This fixed base joins a turning camera head to its post, outdoors, and is part of a flameproof room. Datum: the post's top face, on the axis, upward; mm.

1. Post plate: 156 across; four M6 on a 138 circle at 45°; two 6 mm dowels on the same circle at 90°; O-ring groove 117 to 124 across. The flame path inside the ring is at least 12.5.
2. Spindle: its flange, 68 across, bears upward at 48; a 30 mm pilot is pressed in from below; four M5 on a 56 circle.
3. Turning hub: skirt 91.8 across, from 54 up to 86; flame path at least 25. The head's foot turns above 86.
4. A slip ring, 45 across, hangs below the spindle.
5. Cable gland M20 × 1.5, facing back, at 34.
6. Head: 20 kg. Ignition: 8 bar.
7. 200 a year.

The skirt's bore and the spindle's pilot hole must share an axis, or the flame gap closes on one side. So the base is turned, from 304, which keeps its bare joint faces free of rust.

A web lies between the two bores. It has 6 mm between the spindle's flange and the hub; I make it 5 and leave 1 clear. An ignition lifts the hub with 0.8 × π/4 × 92² = 5.3 kN. The spindle's flange sits under the web, so the web takes this and not the screws: 5,318 N × 10 mm / (π × 88 × 5² / 6) = 46 MPa.

The upper bore is 92 mm and 32 deep, enough for the 25 mm path and a seal beyond it. The lower bore is 88 mm and leaves 14 mm of path inside the O-ring. Outside, the body is 112 mm, with a foot of 156 × 8. A spot face of 30 mm gives the gland a flat seat, with 9.5 mm of wall for its thread.

The part in CadQuery (millimetres):

```python
"""Pan base. z is the height above the floor: the post's top face, the brief's datum, lies at 714. x points forward."""

import cadquery as cq

CLEAR = {3: 3.4, 4: 4.5, 5: 5.5, 6: 6.6, 8: 9, 10: 11, 12: 12.5, 16: 16.5, 20: 20.5}
SLIP = 0.02
GLAND_D = 20
PEDESTAL_TOP = 714
HEAD_FOOT_D, HEAD_FOOT_T, HEAD_PCD, HEAD_SCREWS = 156, 8, 138, 4
DOWEL_D = 6
HOSE_OUT_Z = 748
BASE_D = 112
BASE_FLOOR = 767  # the hub's skirt reaches down to 1 above it
PAN_BASE = [(HEAD_FOOT_D, PEDESTAL_TOP, 0.5), (HEAD_FOOT_D, PEDESTAL_TOP + HEAD_FOOT_T, 1), (BASE_D, PEDESTAL_TOP + HEAD_FOOT_T), (BASE_D, 799, 1.5),
            (92, 799, 1), (92, BASE_FLOOR), (30, BASE_FLOOR, 0.5), (30, 762, 0.5), (88, 762), (88, PEDESTAL_TOP, 0.5)]
GLAND_SEAT = (30, 2.5)
SPINDLE_SEAT = 762
SPINDLE_PCD = 56


def contour(corners):
    """A turned section's points (radius, z), with its chamfers worked in."""
    points = []
    for i, (d, z, *edge) in enumerate(corners):
        here = cq.Vector(d / 2, z)
        if not edge:
            points.append((here.x, here.y))
            continue
        for q in (corners[i - 1], corners[(i + 1) % len(corners)]):
            p = here + (cq.Vector(q[0] / 2, q[1]) - here).normalized() * edge[0]
            points.append((p.x, p.y))
    return points


foot_top = cq.Workplane("XY", origin=(0, 0, PEDESTAL_TOP + HEAD_FOOT_T))
spindle_seat = cq.Workplane("XY", origin=(0, 0, SPINDLE_SEAT))
hose_outlet = cq.Workplane(cq.Plane(origin=(-BASE_D / 2, 0, HOSE_OUT_Z), xDir=(0, 1, 0), normal=(-1, 0, 0)))

base = cq.Workplane("XZ").polyline(contour(PAN_BASE)).close().revolve(360, (0, 0), (0, 1))
base = base.copyWorkplane(foot_top).polarArray(HEAD_PCD / 2, 45, 360, HEAD_SCREWS).hole(CLEAR[6], HEAD_FOOT_T)
base = base.copyWorkplane(spindle_seat).polarArray(SPINDLE_PCD / 2, 45, 360, 4).circle(2.5).cutBlind(9)
base = base.copyWorkplane(hose_outlet).pushPoints([(0, 0)]).cboreHole(GLAND_D, GLAND_SEAT[0], GLAND_SEAT[1], 16)
base = base.copyWorkplane(foot_top).polarArray(HEAD_PCD / 2, 90, 360, 2).hole(DOWEL_D + SLIP, HEAD_FOOT_T)

result = base
```
